Three tool heads hang on one column of a tenoning machine, each from its own upright screw, turned by hand from above. This part closes the column's top and carries the three screws. Positions are from the column's centre; plus is toward the operator.

- The screws stand at +33 mm, 18 mm to either side, and at -33 mm in the middle. Each passes the column's flat iron top through a 22 mm hole. Two M8 threads go through the same top, 24 mm thick, at -5 mm, 22 mm to either side.
- Above a 20 mm shoulder, 0.1 mm below the column's top, each journal is 15.95 mm in diameter. A bronze washer, 28 mm wide, starts 18 mm above that top, and a collar on top of it carries the head.
- The two front screws carry about 600 N each, the rear one 1200 N (estimates).
- A slide passes in front, 55 mm from the centre, and rises 58 mm above the column's top.
- Dust, and oil by hand.
- 120 a year.

Each head's weight should go straight down into the column. The cap therefore has a 30 mm boss round each screw, 18 mm high including the 11 mm plate. Below a boss the load reaches the column over a ring of 22 to 30 mm, 327 mm²; 1200 N presses there with under 4 MPa. Grey iron is ample, and also serves as the bearing for screws turned by hand.

The three bores are reamed to 16 mm, 0.05 mm over the journals, from the faced sole, so they stand square to the column's top. The shoulders below the sole keep the screws from rising more than 0.1 mm.

The plate reaches 53 mm forward, which leaves 2 mm to the passing slide. It is 76 mm wide at the two front screws and narrows toward the single rear one. Two M8 screws between the bosses hold it down, in seats spot-faced 2 mm into the skin.

With 120 a year, a sand pattern with 2 degrees of draft pays for itself.

The model, in build123d:

```python
"""Column cap."""

import math
from functools import cache
from typing import NamedTuple
from build123d import *

CLEAR = {4: 4.5, 5: 5.5, 6: 6.6, 8: 9, 10: 11, 12: 13.5, 16: 17.5}  # ISO 273 clearance holes
DRILL_POINT = 140
DRAFT, SPOT = 2, 2  # degrees on sand castings; depth of spot faces in cast skin
COLUMN_D = 110
LIFT_SCREW_IN = 22  # behind the way's face
LIFT_SCREW_Y, SAW_SCREW_X = COLUMN_D / 2 - LIFT_SCREW_IN, 18
LIFT_SCREWS = {"upper saw": (SAW_SCREW_X, LIFT_SCREW_Y), "lower saw": (-SAW_SCREW_X, LIFT_SCREW_Y), "mill": (0, -LIFT_SCREW_Y)}
CAP_T, CAP_BOSS_D, CAP_BOSS_H, CAP_SCREWS = 9, 30, 18, [(-22, -5), (22, -5)]
FEED_JOURNAL = 16
X, Y, Z = Vector(1, 0, 0), Vector(0, 1, 0), Vector(0, 0, 1)


def outline(plane, points):
    """A closed polygon on a plane; a third number rounds that corner."""
    with BuildSketch(plane) as sketch:
        with BuildLine():
            Polyline(*[p[:2] for p in points], close=True)
        make_face()
        for u, v, radius in (p for p in points if len(p) == 3):
            fillet(sketch.vertices().sort_by_distance((u, v, 0))[0], radius)
    return sketch.sketch


def across(axis, level):
    """The plane square to an axis, whose points are (y, z), (x, z) or (x, y)."""
    return {X: Plane.YZ.offset(level), Y: Plane.XZ.offset(-level), Z: Plane.XY.offset(level)}[axis]


def prism(axis, span, points, mode=Mode.ADD, draft=0):
    """An outline extruded over a span of an axis."""
    extrude(outline(across(axis, span[0]), points), abs(span[1] - span[0]), dir=axis * math.copysign(1, span[1] - span[0]), taper=draft, mode=mode)


def turned(points, mode=Mode.ADD):
    """A profile of (diameter, z) points revolved about z."""
    revolve(outline(Plane.XZ, [(p[0] / 2, *p[1:]) for p in points]), Axis.Z, mode=mode)


class Holes(NamedTuple):
    """Like holes: the middles of their mouths, the way into the metal, and their finished diameter and depth."""

    kind: str  # drilled, tapped or reamed; with a flat floor, sunk or (as a fit) bored
    places: list
    way: Vector
    d: float
    depth: float
    blind: bool = False
    pitch: float = 0
    point: float = DRILL_POINT
    lead: float = 0  # chamfer at the mouth

    def pilot(self):
        """Diameter, full depth and length of point of the drill that starts the hole."""
        under, past = {"tapped": (self.pitch, 2 * self.pitch), "reamed": (0.2, 2)}.get(self.kind, (0, 0))
        d = round(self.d - under, 1)
        return d, self.depth + past * self.blind, d / 2 / math.tan(math.radians(self.point / 2))


def clearance(places, way, screw, depth):
    return Holes("drilled", places, way, CLEAR[screw], depth)


def drill(table):
    for row in table.values():
        d, depth, point = row.pilot()
        floor = [(d, row.depth), (d, depth), (0, depth + point)] if row.blind else [(0, row.depth)]
        with BuildPart(mode=Mode.PRIVATE) as hole:
            turned(list(dict.fromkeys([(0, 0), (row.d + 2 * row.lead, 0), (row.d, row.lead), (row.d, row.depth), *floor])))
        with Locations(*[Plane(p, z_dir=row.way).location for p in row.places]):
            add(hole.part, mode=Mode.SUBTRACT)


def bossed_plate(plan, thick, places, d, height, stock=0):
    """A small sand casting that is parted at its sole, with stock on the sole and on the bosses."""
    with BuildPart() as casting:
        prism(Z, (-stock, thick), plan, draft=DRAFT)
        with BuildSketch(Plane.XY.offset(thick)):
            with Locations(*places):
                Circle(d / 2)
        extrude(amount=height + stock - thick, taper=DRAFT)
        fillet(casting.faces().filter_by(Plane.XY).sort_by(Axis.Z)[1].edges(), 1.5)
    return casting.part


CAP_X, CAP_Y = SAW_SCREW_X + 20, LIFT_SCREW_Y + 20
CAP_PLAN = [(-20, -CAP_Y, 12), (20, -CAP_Y, 12), (CAP_X, -12, 12), (CAP_X, CAP_Y, 16), (-CAP_X, CAP_Y, 16), (-CAP_X, -12, 12)]
CAP_HOLES = {
    "journals": Holes("reamed", [(x, y, CAP_BOSS_H) for x, y in LIFT_SCREWS.values()], -Z, FEED_JOURNAL, CAP_BOSS_H),
    "screw seats": Holes("sunk", [(x, y, CAP_T + SPOT) for x, y in CAP_SCREWS], -Z, 15, SPOT),
    "screws": clearance([(x, y, CAP_T) for x, y in CAP_SCREWS], -Z, 8, CAP_T),
}


def column_cap_casting(stock=0):
    return bossed_plate(CAP_PLAN, CAP_T + SPOT, LIFT_SCREWS.values(), CAP_BOSS_D, CAP_BOSS_H, stock)


@cache
def make_column_cap():
    with BuildPart() as cap:
        add(column_cap_casting())
        drill(CAP_HOLES)
    return cap.part


result = make_column_cap()
```
